Closes the second stage of an oil-sealed vane pump, and houses its oil pump and oil valve. Datum: shaft axis, y up; z outward from the stator.

- Stator: M8 ties (±48, 48), (±48, −41); 6 mm dowels (±40, 62), standing out 6. It takes oil at (0, 52) and (0, 42). Its valve trough, x −34 to 18, holds oil to y 81 and is open at this end. A sheet baffle roofs it at y 95 and ends 0.5 short of this plate.
- Steel shaft tail: 23.95 diameter, to z 18.9, with an end slot 4.9 deep for a pump blade 28 long, 4.85 deep.
- Tail seal 24 × 32 × 4, with a snap ring for a 33 groove on its stator side.
- Valve piston at (0, 52): 8.9 diameter, shoulder 3.5 above its seat. It shuts the oil feed at standstill, and after 1 mm of lift spills surplus to the trough.
- A flat cover closes the outside, on M5 screws at (±29, 48), (±29, −22); its strainer is at (20, −71).
- Tank floor y −86.
- 3,000 a year.

Bearing, pump and valve share one plate, so their passages can be cut into its faces instead of piped. It is sand-cast iron, which wears well as a plain bearing, machined and ground to 19 mm.

From the stator side come the snap ring's groove and the 32 mm seal seat, 6.8 deep. The 24 mm bearing follows, then the oil pump's bore, 5 deep, 2 mm below the shaft. That bore is cut twice, 0.3 mm apart, so that the rigid 28 mm blade fits at every angle.

The valve's cylinder is 9 mm and ends 4 mm short of the stator, where a 2.5 mm feed hole goes through. A slanting 3 mm hole brings pump oil under the piston. The spill slot's edge lies at 8.5, 1 mm past the piston's shoulder at 7.5.

The top reaches y 95 and closes the trough. A leg runs down to −83.5 with the suction channel, 6 wide and 4 deep.

CAD program (build123d, mm):

```python
"""End plate."""

from math import radians, tan
from build123d import *

Z = Vector(0, 0, 1)
CENTRE = [(0, 0)]
M5 = (5, 0.8, 4.2)
CLEAR_M8 = 9
M5_DEPTH = 10
DOWEL_D = 6
DOWEL_DEPTH = 6.5
BEARING_LEAD = 0.8
LEAD_ANGLE = 30
CLIP_T = 1.2
OFFSET = 9
END_T = 19
STACK_W = 112
STACK_R = 55
STACK_LUG = -49
STACK_SHOULDER = 58
END_TOP = 95
TIES = [(x, y) for x in (-48, 48) for y in (-41, 48)]
DOWELS = [(-40, 62), (40, 62)]
TAIL_D = 24
TROUGH_HOLE_Y = 77
OIL_BORE_D = 28.1
OIL_OFFSET = 2
OIL_DEPTH = 5
OIL_BORE_AT = [(-0.15, -OIL_OFFSET), (0.15, -OIL_OFFSET)]  # bored twice, so that the blade spans it at every angle
GALLERY = (0, 42)
DISTRIBUTOR = (0, 52)
OIL_WAY, OIL_WAY_W, OIL_WAY_DEPTH = [GALLERY, (0, 10)], 3, 1.5
STRAINER = (20, -71)
PICK_UP = [(35, -83.5, 8), (5, -83.5, 8)]  # lower corners of the leg, 2.5 above the tank's floor
SUCTION, DELIVERY = [(10, 3), (20, 3), STRAINER], [(-10, 3), (-20, 3), (-20, DISTRIBUTOR[1]), (-13, DISTRIBUTOR[1])]
CHANNEL_W, CHANNEL_DEPTH = 6, 4
PUMP_COVER_SCREWS = [(x, y) for x in (-29, 29) for y in (-22, 48)]
VALVE_D = 9
PISTON_SEAT = 4
PISTON_NOSE = (6, 0.8, 3.5)
FEED_D = 2.5
SUPPLY, SUPPLY_WAY, SUPPLY_D, SUPPLY_L = (-17, DISTRIBUTOR[1], END_T), Vector(1, 0, -1).normalized(), 3, 19
SPILL, SPILL_D, SPILL_W, SPILL_EDGE = (0, TROUGH_HOLE_Y), 7, 4, PISTON_SEAT + PISTON_NOSE[2] + 1
TAIL_SEAL_OD, TAIL_SEAL_T, TAIL_SEAL_Z, TAIL_CLIP_D = 32, 4, 2.8, 33


def at(points, z):
    return [(x, y, z) for x, y in points]


def outline(*corners):
    """A face from corners (x, y) or (x, y, radius)."""
    turn = sum(a[0] * b[1] - a[1] * b[0] for a, b in zip(corners, corners[1:] + corners[:1]))
    with BuildSketch() as sketch:
        Polygon(*[c[:2] for c in corners[::1 if turn > 0 else -1]], align=None)
        for r in sorted({c[2] for c in corners if len(c) > 2}):
            fillet([v for v in sketch.vertices() if any(c[2:] == (r,) and abs(v.X - c[0]) + abs(v.Y - c[1]) < 1e-4 for c in corners)], r)
    return sketch.face()


def mirrored(corners):
    return [(-x, *rest) for x, *rest in reversed(corners)]


def track(path, width):
    """What a round cutter sweeps along a path."""
    with BuildSketch() as sketch:
        for a, b in zip(path, path[1:]):
            SlotCenterPoint((Vector(a) + Vector(b)) / 2, b, width)
    return sketch.face()


def drafted(face, z0, z1, angle=0):
    """The face, set at z0 and drawn to z1, narrowing by the angle."""
    way = Z * abs(z1 - z0)
    solid = Solid.extrude_taper(face, way, angle) if angle else Solid.extrude(face, way)
    return Pos(Z=z0) * (solid if z1 > z0 else solid.mirror(Plane.XY))


def cut(*solids):
    add(list(solids), mode=Mode.SUBTRACT)


def holes(mouths, out, d, depth):
    cut(*[Solid.make_cylinder(d / 2, depth, Plane(mouth, z_dir=-out)) for mouth in mouths])


def tapped(mouths, out, thread, depth):
    d, pitch, drill = thread
    holes(mouths, out, d, depth)
    holes(mouths, out, drill, depth + 2 * pitch)


def dowel_holes(mouths, out, depth=DOWEL_DEPTH):
    holes(mouths, out, DOWEL_D, depth)
    holes(mouths, out, DOWEL_D - 0.2, depth + 1)


def lead_in(z, out, d, depth):
    """A chamfer at the mouth of a bore on the shaft's axis."""
    cut(Solid.make_cone(d / 2 + depth * tan(radians(LEAD_ANGLE)), d / 2, depth, Plane((0, 0, z), z_dir=-out)))


def flank(top):
    """The plate's right side, from its top down to the lug of the lower tie screw."""
    x = STACK_W / 2
    return [(x - (top - STACK_SHOULDER) * tan(radians(28)), top, 3), (x, STACK_SHOULDER, 12), (x, STACK_LUG, 8)]


def end_section():
    """Its top shuts the end of trough and baffle."""
    low = -OFFSET - STACK_R
    return outline(*flank(END_TOP), (PICK_UP[0][0], STACK_LUG, 5), *PICK_UP, (PICK_UP[1][0], low, 4), (-17, low, 30), (-39, STACK_LUG, 6), *mirrored(flank(END_TOP)))


def iron_block(section, length, stock=0):
    """A sand casting parted at half its length, with stock on both faces."""
    with BuildPart() as block:
        extrude(section, length / 2 + stock, dir=Z)
        draft(block.faces().filter_by(Axis.Z, reverse=True), Plane.XY, 1)
        mirror(about=Plane.XY)
    return Pos(Z=length / 2) * block.part


def stack_holes(length, faces):
    holes(at(TIES, 0), -Z, CLEAR_M8, length)
    for z in faces:
        dowel_holes(at(DOWELS, z), Z if z else -Z)


def oil_way(path, z):
    """Feeds the stator's gallery, the rotor's face and the stator side of the tail seal, along the line where the rotor seals."""
    cut(drafted(track(path, OIL_WAY_W), z - OIL_WAY_DEPTH, z + OIL_WAY_DEPTH))


with BuildPart() as plate:
    add(iron_block(end_section(), END_T))
    holes(at(CENTRE, 0), -Z, TAIL_D, END_T)
    stack_holes(END_T, [0])
    # tail seal: seat, and the groove of the ring that backs it against the vacuum
    holes(at(CENTRE, 0), -Z, TAIL_SEAL_OD, TAIL_SEAL_Z + TAIL_SEAL_T)
    lead_in(0, -Z, TAIL_SEAL_OD, BEARING_LEAD)
    holes(at(CENTRE, TAIL_SEAL_Z), Z, TAIL_CLIP_D, CLIP_T + 0.1)
    # oil valve: cylinder, feed hole, supply, and the spill that ends under the trough's oil
    holes(at([DISTRIBUTOR], END_T), Z, VALVE_D, END_T - PISTON_SEAT)
    holes(at([DISTRIBUTOR], 0), -Z, FEED_D, PISTON_SEAT)
    holes([SUPPLY], -SUPPLY_WAY, SUPPLY_D, SUPPLY_L)
    cut(drafted(track([DISTRIBUTOR, SPILL], SPILL_W), END_T, SPILL_EDGE))
    holes(at([SPILL], 0), -Z, SPILL_D, END_T)
    oil_way([DISTRIBUTOR, OIL_WAY[1]], 0)
    # oil pump
    holes(at(OIL_BORE_AT[:1], END_T), Z, OIL_BORE_D, OIL_DEPTH)
    holes(at(OIL_BORE_AT[1:], END_T), Z, OIL_BORE_D, OIL_DEPTH)
    cut(*[drafted(track(path, CHANNEL_W), END_T, END_T - CHANNEL_DEPTH) for path in (SUCTION, DELIVERY)])
    tapped(at(PUMP_COVER_SCREWS, END_T), Z, M5, M5_DEPTH)

result = plate.part
```
